- The face to which a welding robot's torch is screwed; it turns with the last reducer's output.
- Datum: the output's face, toward the torch positive.
- Reducer: output 76 mm across, twelve M4 threads on a 57 circle. Its fixed case, 90 across, ends 2 mm behind the datum.
- Torch mount: seats at 19, 78 mm across, with a 45 mm spigot 3 long, six M4 on a 68 circle and a 4 mm pin on the same circle.
- A fixed 27 mm tube comes through the middle and ends at 10.5; the torch cable inside it is 20 mm. Grease behind must not get out, so a 27 × 37 × 7 seal runs on the tube.
- A 6 mm gauge marks zero at the rim.
- Load: 6 kg; peaks of 50 N m twist and 56 N m tilt.
- Torches are changed often. Hot spatter. 400 a year.

Small threads and a 4 mm pin hole that are used again and again call for steel. C45 is turned from bar, drilled and reamed from the tool face, and blackened.

A 1.5 mm skirt centres the flange on the 76 mm output and stays 0.5 mm off the fixed case. Twelve M4 screws hold it; at 50 N m each needs 50/(0.0285 × 12 × 0.15) = 1 kN of clamp. Their heads sit at the bottom of 10 mm deep bores, so the torch mount sits flat.

The tool threads and the pin hole lie 15° from the nearest screw head, which leaves 4 mm of metal between them.

Inside, a 37 mm bore holds the lip seal, and a counterbore beside it holds an O-ring against the output. Beyond them a 29 mm bore clears the tube by 1 mm. The rim is 97 mm across, with a notch for the gauge.

The model, in build123d:

```python
"""Tool flange. z runs from the output's face toward the torch. J6_SEAT_Z, J6_FACE_Z and FLANGE_Z are heights from the wrist's centre, positive away from the torch."""

import math
from typing import NamedTuple
from build123d import *

X, Y, Z = Vector(1, 0, 0), Vector(0, 1, 0), Vector(0, 0, 1)
CUT = Mode.SUBTRACT


class Wave(NamedTuple):
    """Hollow strain wave unit: its flange seats on z = 0, the output looks up, the input down."""
    flange: float
    thick: float
    pcd: float
    screw: int
    body: float
    depth: float
    out_z: float
    bore: float
    shaft: float
    output: float
    out_pcd: float
    out_count: int
    out_screw: int
    input: float
    in_pcd: float
    in_screw: int
    tail: float


WAVE25 = Wave(115, 9, 102, 4, 90, 27.5, 21, 29, 35, 76, 57, 12, 4, 42, 35.5, 3, 33.5)
J6_SEAL = (27, 37, 7)
OUTPUT_RING = (42, 2)
LEAD_IN = 0.5
PLAY = 0.06
SQUEEZE = 0.25
PITCH = {3: 0.5, 4: 0.7, 5: 0.8, 6: 1, 8: 1.25, 10: 1.5, 12: 1.75, 14: 1.5, 16: 2, 32: 1.5}
CLEAR = {3: 3.4, 4: 4.5, 5: 5.5, 6: 6.6, 8: 9, 10: 11, 12: 13.5, 16: 18}
GAUGE = 6
J6_SEAT_Z = -124
FLANGE_D = 97
FLANGE_Z = -164
FLANGE_PCD = 68
FLANGE_RECESS = 45


class Holes(NamedTuple):
    """Drilled holes that start at the points and run along way. Kinds: plain, through, tap, tap through, ream, ream through."""
    points: list
    way: Vector
    d: float
    depth: float
    kind: str = "through"


class Seat(NamedTuple):
    """A round, flat-bottomed bore or spot face. A fit has a lead-in; cored is for castings, and has no use here."""
    at: Vector
    way: Vector
    d: float
    depth: float
    fit: bool = False
    cored: float = 0


class Notch(NamedTuple):
    """A milled notch for the zero gauge. It is sunk along way, and its middle runs from at by run."""
    at: Vector
    way: Vector
    run: Vector
    depth: float


def ring_seat(at, way, size, on_pilot=True):
    """The counterbore in which an O-ring is squeezed under a flange. A pilot centres the ring, or else the wall does."""
    bore, cord = size
    return Seat(at, way, bore + (2.7 if on_pilot else 2) * cord, (1 - SQUEEZE) * cord)


def facing(at, way):
    across = Y if abs(way.X) > 0.9 else X
    return Plane(origin=at, x_dir=across - way * across.dot(way), z_dir=way)


def ring(centre, way, pcd, count, start=0):
    plane = facing(centre, way)
    return [plane.from_local_coords(Vector(pcd / 2, 0).rotate(Axis.Z, start + 360 * k / count)) for k in range(count)]


def outline(points, plane=Plane.XY, radius=0):
    """A face through the points. Its corners take the radius, or the third number of their point."""
    turns = []
    for before, point, after in zip(points[-1:] + points[:-1], points, points[1:] + points[:1]):
        r, corner = point[2] if len(point) > 2 else radius, Vector(*point[:2])
        u, v = ((Vector(*p[:2]) - corner).normalized() for p in (before, after))
        half = math.acos(u.dot(v)) / 2
        turns.append([corner + u * (r / math.tan(half)), corner + (u + v).normalized() * (r / math.sin(half) - r), corner + v * (r / math.tan(half))] if r else [corner])
    edges = []
    for turn, following in zip(turns, turns[1:] + turns[:1]):
        if len(turn) > 1:
            edges.append(Edge.make_three_point_arc(*turn))
        if (following[0] - turn[-1]).length > 1e-6:
            edges.append(Edge.make_line(turn[-1], following[0]))
    return plane * Face(Wire(edges))


def pull(face, way, length, draft=0, mode=Mode.ADD):
    """Extrudes the face along way, narrowing by the draft."""
    return extrude(face if face.normal_at().dot(way) > 0 else -face, amount=length, taper=draft, mode=mode)


def spin(profile, at=Vector(), way=Z, mode=Mode.ADD):
    """Revolves (radius, height) points about way."""
    plane = facing(at, way)
    return revolve(outline(profile, Plane(at, plane.x_dir, -plane.y_dir)), Axis(at, way), mode=mode)


def broken(profile, size=LEAD_IN):
    """A turned profile (anticlockwise) with its square outer corners chamfered."""
    out = []
    for before, point, after in zip(profile[-1:] + profile[:-1], profile, profile[1:] + profile[:1]):
        corner = Vector(*point)
        u, v = Vector(*before) - corner, Vector(*after) - corner
        if point[0] and u.cross(v).Z < 0 and abs(u.dot(v)) < 1e-6 and min(u.length, v.length) > 2.4 * size:
            out += [(p.X, p.Y) for p in (corner + u.normalized() * size, corner + v.normalized() * size)]
        else:
            out.append(point)
    return out


def tap_drill(d):
    return round(d - PITCH[d] + 0.01, 1)


def machine(features):
    """Cuts seats and notches into the part that is being built, and then all holes."""
    holes = []
    for f in features:
        if isinstance(f, Notch):
            r, end = GAUGE / 2, f.run.length + GAUGE / 2
            pull(outline([(-r, -r), (end, -r), (end, r), (-r, r)], Plane(f.at, f.run, f.way), r), f.way, f.depth, mode=CUT)
            continue
        r = f.d / 2
        if isinstance(f, Seat):
            mouth = [(r + LEAD_IN, 0), (r, LEAD_IN)] if f.fit else [(r, 0)]
            spin([(0, 0), *mouth, (r, f.depth), (0, f.depth)], f.at, f.way, CUT)
            continue
        end = [(r, f.depth), (0, f.depth + (0 if "through" in f.kind else 0.6 * r))]
        if f.kind == "tap":
            core, floor = tap_drill(f.d) / 2, f.depth + 3 * PITCH[f.d]
            end = [(r, f.depth), (core, f.depth), (core, floor), (0, floor + 0.6 * core)]
        hole = spin([(0, 0), (r, 0), *end], mode=Mode.PRIVATE)
        holes += [facing(p, f.way).location * hole for p in f.points]
    if holes:
        add(holes, mode=CUT)


J6_FACE_Z = J6_SEAT_Z - WAVE25.out_z


def turned(profile, *features):
    with BuildPart() as piece:
        spin(profile)
        machine(features)
    return piece.part


def bolt_circle(z, pcd, count, start=0):
    return ring(Z * z, Z, pcd, count, start)


FLANGE_RING_SEAT = ring_seat(Vector(), Z, OUTPUT_RING, False)
FLANGE_H, FLANGE_WEB, TORCH_PIN, TORCH_PIN_AT = J6_FACE_Z - FLANGE_Z, 9, (4, 12), bolt_circle(0, FLANGE_PCD, 1, 45)[0]
J6_SEAL_Z = (FLANGE_RING_SEAT.depth, FLANGE_RING_SEAT.depth + J6_SEAL[2])
FLANGE_PROFILE = broken([((WAVE25.output + PLAY) / 2, -1.5), (41, -1.5), (41, 5), (FLANGE_D / 2, 5), (FLANGE_D / 2, FLANGE_H - 4), (FLANGE_D / 2 - 6, FLANGE_H), (FLANGE_RECESS / 2, FLANGE_H), (FLANGE_RECESS / 2, FLANGE_H - 5),
                         (WAVE25.bore / 2, FLANGE_H - 5), (WAVE25.bore / 2, J6_SEAL_Z[1]), (J6_SEAL[1] / 2, J6_SEAL_Z[1]), (J6_SEAL[1] / 2, J6_SEAL_Z[0]),
                         (FLANGE_RING_SEAT.d / 2, J6_SEAL_Z[0]), (FLANGE_RING_SEAT.d / 2, 0), ((WAVE25.output + PLAY) / 2, 0)])
FLANGE_HOLES = [*[Seat(p, -Z, 7.5, FLANGE_H - FLANGE_WEB) for p in bolt_circle(FLANGE_H, WAVE25.out_pcd, WAVE25.out_count)], Holes(bolt_circle(FLANGE_WEB, WAVE25.out_pcd, WAVE25.out_count), -Z, CLEAR[4], FLANGE_WEB),
                Holes(bolt_circle(FLANGE_H, FLANGE_PCD, 6, 15), -Z, 4, 10, "tap"), Holes([TORCH_PIN_AT + Z * FLANGE_H], -Z, TORCH_PIN[0], 8, "ream")]
FLANGE_NOTCH = Notch(Vector(0, -FLANGE_D / 2, FLANGE_H), -Z, -Y * 4, 7)

result = turned(FLANGE_PROFILE, *FLANGE_HOLES, FLANGE_NOTCH)
```
